A fan in the nose of a pump's cowl draws in room air and blows it back over hot fins. Without a barrier, warm air would slip round the fan and be drawn in again. This piece closes that way round.

Datum: the fan's axis and its intake face.
- Fan: 120 mm square, throat 116 mm, four 3.5 mm screws at ±52.5 mm both ways. The same screws hold a grille in front, so the piece may be clamped between the two.
- Cowl: inside radius 109.1 mm at the fan's face, narrowing to 108.6 mm 1 mm further forward. The piece goes in from behind.
- Two plastic screw wells, up to 14.7 mm thick, pass through at (70, 57) and (−70, −57).
- Air up to 50 °C, a few pascals of pressure, light vibration.
- 3,000 a year.

The load is almost nothing, so a flat plate will do, and flat means it can be laser cut without a tool. I choose 1 mm 5052 aluminium: light, and stiff enough once four screws clamp it.

The outside radius is 108 mm. The cowl narrows to 108.6 at the plate's front face, so the plate drops in from behind and leaves a gap of only 0.6 mm.

The opening is 116 mm, the same as the fan's throat, so it takes nothing from the air flow.

Four 4 mm holes take the fan's own screws; the plate needs no fixings of its own. Two 16 mm holes pass the screw wells with about 0.65 mm all round. That allows for moulding tolerance and lets little air through.

CAD program (build123d, mm):

```python
"""Fan baffle."""

from math import radians, tan
from build123d import *

COWL_SCREWS = [(70, 57), (-70, -57)]
FAN_W = 120
BAFFLE_R = 108
BAFFLE_T = 1
FAN_SCREWS = [(x, y) for x in (-52.5, 52.5) for y in (-52.5, 52.5)]  # 120 mm fan


def posts(plane, places, d, height, taper=0, mode=Mode.ADD):
    """Round bosses that rise from the plane."""
    with Locations(*[plane * Pos(*at) for at in places]):
        low = (Align.CENTER, Align.CENTER, Align.MIN)
        if taper:
            Cone(d / 2, d / 2 - height * tan(radians(taper)), height, align=low, mode=mode)
        else:
            Cylinder(d / 2, height, align=low, mode=mode)


def holes(plane, places, d, depth):
    """Holes sunk into the face that the plane lies on."""
    posts(plane.offset(-depth), places, d, depth, mode=Mode.SUBTRACT)


def top(z):
    return Plane.XY.offset(z)


def tube(bore, d, length, places=(), hole=0):
    with BuildPart() as part:
        posts(Plane.XY, [(0, 0)], d, length)
        holes(top(length), [(0, 0)], bore, length)
        if places:
            holes(top(length), places, hole, length)
    return part.part


with BuildPart() as part:  # parts the fan's intake from its pressure side
    add(tube(FAN_W - 4, 2 * BAFFLE_R, BAFFLE_T, FAN_SCREWS, 4))
    holes(top(BAFFLE_T), COWL_SCREWS, 16, BAFFLE_T)

result = part.part
```
